- What it does: the thumb pushes it toward the tip to eject a pipette's used tip. It moves 6 mm, and a spring returns it.
- Datum: x along the pipette toward the head, z from the pipette's axis.
- Rod to be driven: 3 mm steel, axis at z = 16, upper end at x = 210.5.
- Spring: 4.4 mm across, round the rod, bears on the button at x = 203.
- Housing opening: x = 204.3 to 222.4, 18 mm wide; a tongue 11 mm wide narrows it to x = 221 in the middle. Wall crest at z = 24.7 outside, 22.9 inside.
- Motor below: top at z = 11, up to x = 200.5.
- Thumb load: up to 25 N along x at about z = 29.
- The opening should be covered at rest.
- Wiped with ethanol; 10,000 a year.

Knob, cover and rod socket are one acetal moulding, which slides easily if it brushes the housing.

The knob stands at x = 215 and rises to z = 37. It is 10.8 mm across at its widest and 8.4 mm where it enters the wall, so it just clears the opening's end after 6 mm. Three low ribs on the thumb side give grip. The knob is cored from below.

With 25 N at z = 29, the neck at z = 22.4 bends with 25 x 6.6 = 165 N mm. Its section, 8.4 mm outside and 5.2 mm inside, has a modulus of 50 mm³, so the stress is 3.3 MPa.

A curved saddle, 1.2 to 1.5 mm thick, runs from x = 203 to 223 just under the wall and covers the opening at rest. Under it, a socket 6 mm wide takes the rod 7.5 mm deep in a 2.92 mm hole, a press fit, and its end face bears the spring.

CAD program (CadQuery, mm):

```python
"""Ejector button."""

from math import radians, tan
import cadquery as cq

DRAFT = 1
SEAM = 3
ROD_Z = 16
ROD_D = 3
ROD_X = 131.5
ROD_L = 79
BUTTON_X, KNOB_X, SADDLE_END = 203, 215, 223


def across(x):
    """The plane square to the axis at x; it sketches in Y and Z."""
    return cq.Workplane("YZ", origin=(x, 0, 0))


def post(x, y, z0, z1, d, draft=0.6):
    """A round post along Z that is d across at z0 and widens toward z1."""
    h = abs(z1 - z0)
    return cq.Solid.makeCone(d / 2, d / 2 + h * tan(radians(draft)), h, cq.Vector(x, y, z0), cq.Vector(0, 0, z1 - z0))


def saddle_form(inset, way):
    wires = []
    for x in (BUTTON_X, KNOB_X, SADDLE_END):
        g = way * 0.012 * abs(x - KNOB_X) - inset
        ellipse = cq.Edge.makeEllipse(
            19.4 + g, 12.5 + g, pnt=cq.Vector(x, 0, SEAM), dir=cq.Vector(1, 0, 0), xdir=cq.Vector(0, 0, -1)
        )
        wires.append(cq.Wire.assembleEdges([ellipse]))
    return cq.Solid.makeLoft(wires, True)


button = (
    across(KNOB_X)
    .moveTo(0, 37)
    .lineTo(0, 19)
    .lineTo(4.2, 19)
    .lineTo(4.2, 24.5)
    .threePointArc((5.2, 26.2), (5.3, 28.2))
    .threePointArc((4.3, 32.2), (2.3, 35.8))
    .threePointArc((1.3, 36.68), (0, 37))
    .close()
    .revolve(360, (0, 0), (0, 1))
)
for z, r in ((29, 4.6), (31, 4.1), (33, 3.4)):  # thumb ribs
    button = button.union(cq.Workplane("XY", origin=(KNOB_X + 0.9, 0, z)).circle(r).extrude(0.45, both=True))

button = button.union(saddle_form(0, -1))  # the saddle closes the shell's opening
button = button.cut(saddle_form(1.5, 1))
button = button.intersect(cq.Workplane("XY", origin=(190, -9.2, 15)).box(40, 18.4, 25, centered=False))

# the rod's socket
socket = (
    across(BUTTON_X)
    .moveTo(-3, ROD_Z + 5.5)
    .lineTo(-3, ROD_Z)
    .threePointArc((0, ROD_Z - 3), (3, ROD_Z))
    .lineTo(3, ROD_Z + 5.5)
    .close()
    .extrude(9, taper=DRAFT)
)
rod = across(BUTTON_X).center(0, ROD_Z).circle(ROD_D / 2 - 0.04).extrude(ROD_X + ROD_L - BUTTON_X)
button = button.union(socket).cut(rod).cut(post(KNOB_X, 0, 34, 18, 4.8, 1))

result = button
```
